- Slides on a rod to suit leg length and holds the two ends of a thigh strap.
- Datum: the sleeve's foot, z up its axis.
- Rod: 5 across, from above. Its end carries a 7 mm washer that must stop at z 86, after 70 of travel. The wearer should see where it stands.
- Foot: closed by a plug 8.5 across and 13.1 long, fixed from behind by an M3 screw at z 6.5.
- Clamp: a slit ring, 8.1 across, with 20 degree cones, squeezed into the top by a collar with an M12 × 1 thread.
- Straps: 22 × 1.5, one to each side, middle at z 20.5, sweeping back 18 degrees. They must come off without being reset.
- Loads: 200 N on each strap's loop; 50 N along the rod.
- Rain, sweat. 16,000 a year.

Tube, plate and strap hooks come out of one mould in glass-filled nylon. Only the M12 × 1 thread is turned afterwards.

The tube is 12 mm across and 106 long. A long core pin from below forms the bore, 8.9 mm at the foot and 7.4 at z 86, so it draws easily, takes the plug and passes the washer. A short pin from above forms the 5.3 mm guide and the ring's cone. The step between them is the washer's stop. Five holes of 2 mm, 14 apart from z 22 to 78, show the rod's end, which travels from z 16 to 86. In a row from z 36 the top one, at z 92, would lie in the guide and always show rod, and the lowest 20 mm of travel couldn't be read.

Wings sweep back 18 degrees to a hook on each side. The hooks are open at the top by about 3.2 mm, so a 1.5 mm strap slips out sideways. An open hook bends: 200 N acts 15 mm above a bar of 7.8 × 6.2 mm, about 52 MPa with the tension. The inner corner raises that to an estimated 80 MPa, so the hooks stay solid. The plate between them is cored to 2.7 mm.

CAD program (CadQuery, mm):

```python
"""Sleeve."""

import math
import cadquery as cq

LENGTH_TRAVEL = 70  # for wearers of 1.5 to 1.9 m
STOP_WASHER_T = 0.5
STOP_HEAD_H = 2.4
SLEEVE_D, SLEEVE_L = 12, 106
SHOULDER_Z, BORE_D, BORE_MOUTH, GUIDE_D = 86, 7.4, 8.9, 5.3
PLUG_L = SHOULDER_Z - LENGTH_TRAVEL - STOP_WASHER_T - STOP_HEAD_H
PLUG_SCREW_HOLE = 3.2
SIGHT_D, SIGHT_Z, SIGHT_PITCH, SIGHTS = 2, 22, 14, 5  # they show where the rod ends, so all lie below the guide
WING_SWEEP, CUFF_T, CUFF_WEB, CUFF_EDGE, CUFF_BLEND = 18, 6.5, 2.8, 1.2, 2  # the hooks are solid: 200 N on one gives 80 MPa in its corner
CUFF_OUTLINE = [(3, 0.5, 0), (22, 1, 25), (34, 5, 6), (34, 37, 10), (19, 37, 1.9), (19, 33, 1.9), (26, 33, 2), (26, 9.2, 4.4), (17, 9.2, 4.4), (17, 32, 6), (3, 50, 0)]
CUFF_POCKET = [(7, 3.2, 1), (12, 3.4, 1), (14.2, 14, 6), (14.2, 31, 3.5), (7, 41, 0.8)]  # the plate is cored from behind
COLLET_BIG = 8.1
COLLET_ANGLE = 20


def sin(degrees):
    return math.sin(math.radians(degrees))


def cos(degrees):
    return math.cos(math.radians(degrees))


def tan(degrees):
    return math.tan(math.radians(degrees))


def polar(radius, degrees):
    return cq.Vector(radius * cos(degrees), radius * sin(degrees), 0)


def fillets(corners):
    """For each corner (x, y, radius): where its arc starts, passes and ends, its radius and its turn to the left."""
    points, arcs = [cq.Vector(x, y, 0) for x, y, _ in corners], []
    for k in range(len(points)):
        here, radius = points[k], corners[k][2]
        into, out = (here - points[k - 1]).normalized(), (points[(k + 1) % len(points)] - here).normalized()
        turn = math.degrees(math.atan2(into.cross(out).z, into.dot(out)))
        reach = radius * tan(abs(turn) / 2)
        middle = here + (out - into).normalized() * (radius * (1 / cos(turn / 2) - 1))
        arcs.append((here - into * reach, middle, here + out * reach, radius, turn))
    return arcs


def outline(corners, height):
    """The wire with rounded corners, at a height over the XZ plane."""
    arcs = fillets(corners)
    last = arcs[-1][2]
    sketch = cq.Workplane("XZ").workplane(offset=height).moveTo(last.x, last.y)
    for start, middle, end, radius, _ in arcs:
        if (start - last).Length > 1e-4:
            sketch = sketch.lineTo(start.x, start.y)
        if radius:
            sketch = sketch.threePointArc((middle.x, middle.y), (end.x, end.y))
        last = end
    return sketch.close().val()


def narrowed(corners, inset):
    """The corners of the same counterclockwise outline, set in all round."""
    turns, found = [arc[4] for arc in fillets(corners)], []
    for before, (x, y, radius), turn in zip(corners[-1:] + corners, corners, turns):
        heading = math.degrees(math.atan2(y - before[1], x - before[0]))
        point = cq.Vector(x, y, 0) + polar(inset / cos(turn / 2), heading + turn / 2 + 90)
        found.append((point.x, point.y, radius and max(radius - inset * math.copysign(1, turn), 0.2)))
    return found


def drafted(corners, low, high, draft):
    """A prism over an outline, true to it at the height low and narrowing toward the height high."""
    wires = [outline(corners, low), outline(narrowed(corners, abs(high - low) * tan(draft)), high)]
    return cq.Workplane(obj=cq.Solid.makeLoft(wires, True))


def revolved(profile):
    """A round piece about z from its half section: (radius, height)."""
    return cq.Workplane("XZ").polyline(profile).close().revolve(360, (0, 0, 0), (0, 1, 0))


WING_ROOT = SLEEVE_D / 2 + 0.5


def wing_plane(depth):
    """So far behind the front of the cuff plate, whose wings sweep back round the thigh."""
    return cq.Plane((WING_ROOT, depth - CUFF_EDGE, 0), polar(1, WING_SWEEP), polar(1, 90 + WING_SWEEP))


def wing_layer(corners, front, back, draft):
    """What lies inside an outline between two depths."""
    slab = cq.Workplane(wing_plane(front)).rect(200, 200).extrude((back - front) * cos(WING_SWEEP))
    return drafted(narrowed(corners, -6 * tan(draft)), 6, -18, draft).intersect(slab)


def cuff_wing():
    """Half of the plate with its hook; its root lies in the sleeve's wall."""
    return (
        wing_layer(CUFF_OUTLINE, 0, CUFF_T, 0.7)
        .faces(cq.selectors.ParallelDirSelector(wing_plane(0).zDir))
        .edges()
        .filter(lambda edge: edge.Center().x > 4)  # all but the root
        .fillet(CUFF_EDGE)
        .cut(wing_layer(CUFF_POCKET, CUFF_WEB, CUFF_T + 1, -0.7))
    )


SEAT_END = GUIDE_D / 2 + 0.2  # the collet's seats run on past its ends, to this radius
SEAT_DEPTH = (COLLET_BIG / 2 - SEAT_END) / tan(COLLET_ANGLE)


def sleeve_cores():
    """The long bore from below, and from above the rod's guide with the collet's cone."""
    return (revolved([(0, 0), (BORE_MOUTH / 2, 0), (BORE_D / 2, SHOULDER_Z), (0, SHOULDER_Z)]),
            revolved([(0, SHOULDER_Z), (GUIDE_D / 2, SHOULDER_Z), (SEAT_END, SLEEVE_L - SEAT_DEPTH), (COLLET_BIG / 2, SLEEVE_L), (0, SLEEVE_L)]))


def on_wing_joint(edge):
    """Whether an edge runs where a wing meets the round of the sleeve."""
    return all(
        abs(math.hypot(point.x, point.y) - SLEEVE_D / 2) < 0.01 and 0.1 < point.z < SHOULDER_Z
        for point in (edge.startPoint(), edge.endPoint())
    )


def make_sleeve():
    wing = cuff_wing()
    sleeve = (
        cq.Workplane("XY")
        .cylinder(SLEEVE_L, SLEEVE_D / 2, centered=(True, True, False))
        .faces(">Z").edges().chamfer(0.5)
        .union(wing)
        .union(wing.mirror("YZ"))
        .edges().filter(on_wing_joint).fillet(CUFF_BLEND)
    )
    for core in sleeve_cores():
        sleeve = sleeve.cut(core)
    sights = (
        cq.Workplane("XZ")
        .pushPoints([(0, SIGHT_Z + k * SIGHT_PITCH) for k in range(SIGHTS)])
        .circle(SIGHT_D / 2)
        .extrude(SLEEVE_D)
    )
    plug_screw = cq.Workplane("XZ").center(0, PLUG_L / 2).circle(PLUG_SCREW_HOLE / 2).extrude(-SLEEVE_D)
    return sleeve.cut(sights).cut(plug_screw)


result = make_sleeve()
```
